- Job: keep a swinging suspension arm from sliding off the end of its fixed axle.
- Axle end (datum): flat, 19.95 mm diameter with a 0.8 mm chamfer, and an M8 thread in its centre.
- Arm: a plastic bush flange, 20 mm inside and 30 mm outside, ends 0.2 mm short of the axle's end. It swings 20 degrees in all and must stay free.
- Wheel: a tyre of 235 mm diameter turns beside it, with its axis 135 mm from the axle's.
- Side force: up to 320 N outwards when the robot skids round.
- Mud, water and grit.
- Quantity: 20 a year.

The axle's end sets the play, so a flat disc clamped against it is enough. A 9 mm hole clears the M8 screw. The outside is 30 mm, which covers the whole bush flange and still passes the tyre by 135 - 117.5 - 15 = 2.5 mm.

I cut it from 3 mm stainless 304. The side force pushes the washer away from the axle, so only the screw's button head, 14 mm across, holds it back. The force acts about 5.5 mm outside the head's edge: 320 x 5.5 N mm on a ring section of 66 mm³ gives 27 MPa, and 304 yields at about 205 MPa. The flange is plastic and rubs on the face, so the washers are tumbled to take off the laser's burr.

The model, in FreeCAD:

```python
"""Axle washer."""

import FreeCAD as App
import Part
from FreeCAD import Vector

CLEAR = {3: 3.4, 4: 4.5, 5: 5.5, 6: 6.6, 8: 9}  # ISO 273 medium
DISC_THICK = 3


def make_ring(bore, outside, high):
    """Washers, standoffs and other plain rings."""
    ring = Part.makeCylinder(outside / 2, high)
    return ring.cut(Part.makeCylinder(bore / 2, high + 2, Vector(0, 0, -1)))


result = make_ring(CLEAR[8], 30, DISC_THICK)
Part.show(result)
```
